A spool of solder wire needs an axle. It points level toward the operator from a 4 mm plate, which has a 5.5 mm hole for an M5 x 12 screw from behind.

The spool's plastic bushes have a bore of 10.4 mm. Spools weigh about 525 g and are 55 mm long, though some suppliers' are up to 65 mm. A retaining collar, 10 mm long with a 10.2 mm bore, follows the spool and is locked by an M3 set screw anywhere along the axle. The spool turns slowly and must run freely in flux fumes, without grease.

Operators change spools by feel, often one-handed, and will knock the end: allow 50 N there. Four go on each machine, 800 a year.

Bright bar of 10 mm already has the diameter and surface that the bushes need, with 0.4 mm of play, so the spindle is simply cut from it. Stainless steel 303 stays smooth in flux fumes without grease and cuts threads well.

The length is 78 mm. A 65 mm spool and the 10 mm collar need about 76 mm, and the last 1.5 mm is a chamfer that guides a spool on by feel.

The inner end is square and has an M5 thread 11 mm deep; the screw reaches 8 mm into it. The flat end, drawn against the plate, keeps the spindle level. A knock of 50 N at the tip tries to lever it off over its edge and asks 50 x 78/5 = 780 N of the screw, which a tightened M5 holds.

There is no flange or groove: the plate stops the spool on one side and the collar on the other.

The part in FreeCAD (millimetres):

```python
"""Spool spindle, drawn upright: the end against the plate is at z = 0, and z points toward the operator."""

import FreeCAD as App
import Part
from FreeCAD import Vector

UP = Vector(0, 0, 1)
PITCH = {3: 0.5, 4: 0.7, 5: 0.8, 6: 1, 8: 1.25}
SPINDLE_D = 10
SPINDLE_L = 78


def turned(profile):
    """A body of revolution about z from its (radius, z) corners."""
    points = [Vector(r, 0, z) for r, z in profile]
    face = Part.Face(Part.makePolygon(points + points[:1]))
    return face.revolve(Vector(0, 0, 0), UP, 360)


def tapped(piece, m, points, along, depth, through=True):
    """A thread at its major diameter; a blind one is drilled three pitches deeper."""
    core = (m - PITCH[m]) / 2
    for p in points:
        piece = piece.cut(Part.makeCylinder(m / 2, depth, p, along))
        if not through:
            piece = piece.cut(Part.makeCylinder(core, depth + 3 * PITCH[m], p, along))
    return piece


SPINDLE_PROFILE = [(0, 0), (SPINDLE_D / 2, 0), (SPINDLE_D / 2, SPINDLE_L - 1.5), (SPINDLE_D / 2 - 1.5, SPINDLE_L), (0, SPINDLE_L)]


def make_spool_spindle():
    p = turned(SPINDLE_PROFILE)
    return tapped(p, 5, [Vector(0, 0, 0)], UP, 11, through=False)


result = make_spool_spindle()
Part.show(result)
```
